Lower half of a waterproof drone's hull; 500 a year. Datum: hull centre, on the plane of the arm axes, z up, x forward.

- Upper half: meets it at z = 0, on a 351 mm circle with six 64 mm round arm roots at 30, 90, 150 degrees and so on, ending 196 mm out.
- Arm stubs: each enters its root with a lip 62.8 mm across and 8 mm long.
- Two leg tubes, 16 mm in 18.5 mm rubber bushes: axes at x = ±64, z = -38, level to y = ±48, then curving down at 220 mm radius. They come off from below.
- Four leg caps: flat against the belly under the leg tubes at y = ±40, each with two M3 screws, at x = ±50 and ±78. With the screw heads they stand 4.15 mm below the belly.
- Support ring for the batteries (55 N): underside at z = -27.65, M3 screws at x and y = ±83.4.
- Six wall brackets: upright plates 1 mm thick and 48 mm wide, with their inner faces 132 mm out at 0, 60, 120 degrees and so on. Each has two feet, 30 mm apart, and each foot is bonded to a stop on the floor.
- Payload board (20 N): top face at z = -52, M4 screws at (±36, ±56).
- Payload grommet: 20 mm hole, at the centre.
- Each rotor lifts 40 N, 600 mm out. In a hard landing each leg tube presses up with about 450 N near y = ±122.
- Rain and dust, IP54.

The hull must be light, closed and full of fixing points, which suits an injection moulding in PA6-GF30 with a 1.2 mm wall. The sprue stands in the middle of the belly, where the grommet's hole later removes it. From there the root ends lie 196 mm out, which the melt can reach.

The seam is a 2 mm lap with the inner lip on this half. The roots blend into the bowl at 12 mm radius, to spread the arms' bending.

The flat belly lies at z = -47, so the level part of each leg sinks into an open channel of 9.25 mm radius, which fits the bushes. At the clamps the channel thickens into 2.6 mm saddles that also bear the battery board. Where the tubes strike on landing, pads thicken the wall to 3 mm.

Every screw from below enters a blind boss, so no screw hole pierces the hull. The payload bosses stand 5 mm proud, which keeps that board clear of the leg clamps. The floor also has twelve small stops, and a 6 mm hole for a membrane that lets the closed hull breathe.

The model, in FreeCAD:

```python
"""Body."""

import math
import FreeCAD as App
import Part
from FreeCAD import Vector

WHEELBASE = 1200
AZIMUTHS = [30 + 60 * k for k in range(6)]
GLUE = 0.1
DRAFT, OPEN_DRAFT = 0.6, 3  # on faces that fit, and on free ones
WALL, LAP = 1.2, 2  # at full power a rotor rises 4 mm and leans 1 degree, and the shells bear 18 MPa
BODY_R, BELLY_Z = 175.5, -47
BILGE_R, CHINE_R, FLANK_R = 140, 39, 58
SLOPE = 49  # of the upper half, where the hull's lid closes on it at SEAM_Z
SEAM_Z = 51
STUB_ROOT_D = 64
STUB_ROOT_AT = 126
STUB_BLEND = 12
STUB_JOINT, STUB_LAP = 196, 8  # the melt would not reach the tips: from here on each stub is a seamless tube, lapped into the bowl
VENT_X = -36
VENT_HOLE_D = 6
PORT_D = 20
RING_T = 1.5
BRACKET_R = 132
BRACKET_END_W = 48
BRACKET_END_H = 5
BRACKET_STOP = (0.8, 7)
RING_R = 118
LEG_D = 16
LEG_X, LEG_Z, LEG_BEND_AT = 64, -38, 48
LEG_HIP = (220, 55)
CHANNEL_R, CHANNEL_TURN, SADDLE_W, SADDLE_T = 9.25, 27, 24, 2.6
LANDING_PAD_Y, LANDING_PAD, LANDING_PAD_T = 122, (30, 19), 3  # on landing a bow bears on the ends of its channel, where the wall is thickened inward
CLAMP_Y = 40
CLAMP_BOLT_X = 14
WING_AT, WING_BOSS_H = (36, 56), 5
INSERTS, INSERT_PLAY = {3: (4, 6), 4: (5, 8)}, 1  # heat-set: hole and length by screw size, and the hole's depth beyond


def sin(angle):
    return math.sin(math.radians(angle))


def cos(angle):
    return math.cos(math.radians(angle))


def tan(angle):
    return math.tan(math.radians(angle))


ORIGIN, Y_AXIS, Z_AXIS = Vector(0, 0, 0), Vector(0, 1, 0), Vector(0, 0, 1)
FLOOR_Z = BELLY_Z + WALL
DECK_Z = LEG_Z + CHANNEL_R + SADDLE_T
BILGE_TURN = math.degrees(math.acos((BILGE_R + BELLY_Z) / (BILGE_R - CHINE_R)))
BELLY_R = BODY_R - CHINE_R - (BILGE_R - CHINE_R) * sin(BILGE_TURN)
SEAM_R = BODY_R - FLANK_R + (FLANK_R - SEAM_Z * cos(SLOPE)) / sin(SLOPE)
CORNERS = [(1, 1), (-1, 1), (-1, -1), (1, -1)]
RING_Z = DECK_Z - RING_T
BOARD_SCREWS = [(sx * RING_R * cos(45), sy * RING_R * sin(45)) for sx, sy in CORNERS]
CLAMPS = [(sx * LEG_X, sy * CLAMP_Y) for sx, sy in CORNERS]
CAP_SCREWS = [(x + side * CLAMP_BOLT_X, y) for x, y in CLAMPS for side in (-1, 1)]
WING_SCREWS = [(sx * WING_AT[0], sy * WING_AT[1]) for sx, sy in CORNERS]
WING_Z = BELLY_Z - WING_BOSS_H


def post(diameter, height):
    """A boss or pin along z with its draft, of that diameter at its tip."""
    root = diameter / 2 + abs(height) * tan(2 * DRAFT)
    return Part.makeCone(root, diameter / 2, abs(height), ORIGIN, Vector(0, 0, 1 if height > 0 else -1))


def oblong(width, height, z0, z1, draft):
    """A bar with round ends from z0 to z1, which narrows toward z1 by the draft."""
    x = (width - height) / 2
    wires = []
    for z, r in ((z0, height / 2), (z1, height / 2 - abs(z1 - z0) * tan(draft))):
        wires.append(Part.Wire([
            Part.LineSegment(Vector(-x, -r, z), Vector(x, -r, z)).toShape(),
            Part.Arc(Vector(x, -r, z), Vector(x + r, 0, z), Vector(x, r, z)).toShape(),
            Part.LineSegment(Vector(x, r, z), Vector(-x, r, z)).toShape(),
            Part.Arc(Vector(-x, r, z), Vector(-x - r, 0, z), Vector(-x, -r, z)).toShape(),
        ]))
    return Part.makeLoft(wires, True, True)


def block(width, depth, top, draft):
    """A block from the belly up to its top, where it has that width and depth; it widens downward by the draft."""
    wires = []
    for z in (BELLY_Z, top):
        x, y = width / 2 + (top - z) * tan(draft), depth / 2 + (top - z) * tan(draft)
        wires.append(Part.makePolygon([Vector(sx * x, sy * y, z) for sx, sy in CORNERS + CORNERS[:1]]))
    return Part.makeLoft(wires, True, True)


def stub(radius, start, length, azimuth):
    """A cylinder that points outward at an azimuth."""
    cylinder = Part.makeCylinder(radius, length, Vector(0, 0, start))
    return cylinder.rotated(ORIGIN, Z_AXIS, 90).rotated(ORIGIN, Y_AXIS, 90).rotated(ORIGIN, Z_AXIS, azimuth)


def bowl_outline(inset):
    """Half the section of the closed bowl, inset from its outside."""

    def arc(x, z, radius, start, end):
        """An arc about (x, z), its angles counted from straight down."""
        angles = (start, (start + end) / 2, end)
        return Part.Arc(*[Vector(x + radius * sin(a), 0, z - radius * cos(a)) for a in angles]).toShape()

    bilge = arc(BELLY_R, BELLY_Z + BILGE_R, BILGE_R - inset, 0, BILGE_TURN)
    chine = arc(BODY_R - CHINE_R, 0, CHINE_R - inset, BILGE_TURN, 90)
    flank = arc(BODY_R - FLANK_R, 0, FLANK_R - inset, 90, 180 - SLOPE)
    flank_end = Vector(BODY_R - FLANK_R + (FLANK_R - inset) * sin(SLOPE), 0, (FLANK_R - inset) * cos(SLOPE))
    seam = Vector(SEAM_R - inset * tan(SLOPE / 2), 0, SEAM_Z - inset)
    top, bottom = Vector(0, 0, SEAM_Z - inset), Vector(0, 0, BELLY_Z + inset)
    return Part.Face(Part.Wire([
        Part.LineSegment(bottom, Vector(BELLY_R, 0, BELLY_Z + inset)).toShape(),
        bilge,
        chine,
        flank,
        Part.LineSegment(flank_end, seam).toShape(),
        Part.LineSegment(seam, top).toShape(),
        Part.LineSegment(top, bottom).toShape(),
    ]))


def bilge_z(radius):
    """The height of the floor."""
    return BELLY_Z + BILGE_R - math.sqrt((BILGE_R - WALL) ** 2 - (radius - BELLY_R) ** 2)


def body_form(inset):
    """The bowl with the roots of its six stubs blended in, as a solid; inset, it runs on past their ends."""
    bowl = bowl_outline(inset).revolve(ORIGIN, Z_AXIS, 360)
    length = STUB_JOINT - STUB_ROOT_AT + inset
    form = bowl.multiFuse([stub(STUB_ROOT_D / 2 - inset, STUB_ROOT_AT, length, azimuth) for azimuth in AZIMUTHS])
    roots = [e for e in form.Edges if isinstance(e.Curve, Part.BSplineCurve)]
    return form.makeFillet(STUB_BLEND + inset, roots)


def stub_seats():
    """The rooms in which the lips of the stubs are bonded."""
    start = STUB_JOINT - STUB_LAP - 2 * GLUE
    return [stub((STUB_ROOT_D - WALL) / 2 + GLUE, start, 2 * STUB_LAP, azimuth) for azimuth in AZIMUTHS]


def below_body(z):
    return Part.makeBox(WHEELBASE, WHEELBASE, BODY_R, Vector(-WHEELBASE / 2, -WHEELBASE / 2, z - BODY_R))


def lapped(outside, middle, inside):
    """The lower half of the shell. It has the inner lip, and a glue line parts it from the upper half."""
    gap = GLUE / 2
    lower = middle.common(below_body(LAP / 2 - gap)).fuse(below_body(-LAP / 2 - gap))
    return outside.common(lower).cut(inside)


def channels(outset):
    """The rooms of both leg bows, open downward; outset by the wall, they are the humps on the floor."""
    radius, depth = CHANNEL_R + outset, 2 * LEG_D
    x, z = radius * cos(OPEN_DRAFT), radius * sin(OPEN_DRAFT)
    foot = x + depth * tan(OPEN_DRAFT)
    profile = Part.Face(Part.Wire([
        Part.Arc(Vector(x, 0, z), Vector(0, 0, radius), Vector(-x, 0, z)).toShape(),
        Part.LineSegment(Vector(-x, 0, z), Vector(-foot, 0, z - depth)).toShape(),
        Part.LineSegment(Vector(-foot, 0, z - depth), Vector(foot, 0, z - depth)).toShape(),
        Part.LineSegment(Vector(foot, 0, z - depth), Vector(x, 0, z)).toShape(),
    ]))
    straight = profile.translated(Vector(0, -LEG_BEND_AT, 0)).extrude(Vector(0, 2 * LEG_BEND_AT, 0))
    bends = []
    for side in (1, -1):
        start = profile.translated(Vector(0, side * LEG_BEND_AT, 0))
        bends.append(start.revolve(Vector(0, side * LEG_BEND_AT, -LEG_HIP[0]), Vector(-side, 0, 0), CHANNEL_TURN))
    channel = straight.multiFuse(bends)
    return [channel.translated(Vector(side * LEG_X, 0, LEG_Z)) for side in (1, -1)]


def saddles():
    pads = channels(SADDLE_T)
    pads = pads[0].fuse(pads[1])
    saddle = block(2 * CLAMP_BOLT_X, SADDLE_W, DECK_Z + 1, OPEN_DRAFT)
    return [saddle.translated(Vector(x, y, 0)).common(pads) for x, y in CLAMPS]


def landing_pads():
    """Each follows the end of a channel and the floor beyond it, between the feet of a wall bracket."""
    humps = channels(LANDING_PAD_T)
    pad = oblong(*LANDING_PAD, BELLY_Z, RING_Z, DRAFT).rotated(ORIGIN, Z_AXIS, 90)
    room = bowl_outline(WALL).translated(Vector(0, 0, LANDING_PAD_T - WALL)).revolve(ORIGIN, Z_AXIS, 360)
    room = room.cut(humps)
    return [pad.translated(Vector(sx * LEG_X, sy * LANDING_PAD_Y, 0)).cut(room) for sx, sy in CORNERS]


def bracket_stops():
    (thickness, width), top = BRACKET_STOP, bilge_z(BRACKET_R) + BRACKET_END_H
    stop = block(thickness, width, top, DRAFT)
    x, y = BRACKET_R - 2 * GLUE - thickness / 2, (BRACKET_END_W - width) / 2
    return [stop.translated(Vector(x, side * y, 0)).rotated(ORIGIN, Z_AXIS, 60 * k) for k in range(6) for side in (-1, 1)]


def belly_inserts():
    """The inserts that are set from below, in blind bosses: the mouth of each hole, its diameter and its depth."""
    places = [(Vector(x, y, BELLY_Z), *INSERTS[3]) for x, y in CAP_SCREWS] + [(Vector(x, y, WING_Z), *INSERTS[4]) for x, y in WING_SCREWS]
    return [(place, hole, length + INSERT_PLAY) for place, hole, length in places]


def belly_holes():
    return [(Vector(x, 0, BELLY_Z), diameter) for x, diameter in ((VENT_X, VENT_HOLE_D), (0, PORT_D))]


def drills(holes, wall):
    return [Part.makeCylinder(diameter / 2, 4 * wall, place - Vector(0, 0, 2 * wall)) for place, diameter in holes]


def within_body(solids, middle):
    """What stands on the floor ends in the middle of its wall."""
    return solids[0].multiFuse(solids[1:]).common(middle)


def joined(shape, other, radius):
    """Fuses two shapes and rounds the edges along which they meet."""
    whole = shape.fuse(other)
    old = Part.Compound(shape.Edges + other.Edges)
    seams = []
    for edge in whole.Edges:
        point = edge.valueAt((edge.FirstParameter + edge.LastParameter) / 2)
        if Part.Vertex(point).distToShape(old)[0] > 1e-4:
            seams.append(edge)
    return whole.makeFillet(radius, seams)


def body_blank():
    """The lower half as moulded, with the channels for the legs and the bosses for both boards."""
    (hole, length), top = INSERTS[3], RING_Z - GLUE
    bosses = [post(2 * diameter, depth + WALL).translated(place) for place, diameter, depth in belly_inserts()]
    bosses += [post(2 * hole, top - BELLY_Z).translated(Vector(x, y, BELLY_Z)) for x, y in BOARD_SCREWS]
    feet = [post(2 * INSERTS[4][0], -WING_BOSS_H - WALL / 4).translated(Vector(x, y, BELLY_Z + WALL / 4)) for x, y in WING_SCREWS]
    rooms = [Part.makeCylinder(diameter / 2, depth, place) for place, diameter, depth in belly_inserts()]
    for x, y in BOARD_SCREWS:
        rooms.append(Part.makeCylinder(hole / 2, length, Vector(x, y, top - length)))
        rooms.append(post(0.75 * hole, FLOOR_Z + 2 * WALL - top).translated(Vector(x, y, top)))
    outside, middle, inside = [body_form(inset) for inset in (0, WALL / 2 + GLUE / 2, WALL)]
    shell, grooves = lapped(outside, middle, inside), channels(0) + stub_seats()
    humps, pads = within_body(channels(WALL), middle), within_body(landing_pads(), middle)
    fittings = within_body(saddles() + bracket_stops() + bosses, middle)
    part = joined(shell, humps, WALL / 2)
    part = joined(part, pads, WALL / 2)
    part = part.multiFuse([fittings] + feet)
    return part.cut(grooves + rooms)


blank = body_blank()
holes = belly_holes()
wall = WALL

cutters = drills(holes, wall)
result = blank.cut(cutters)
Part.show(result)
```
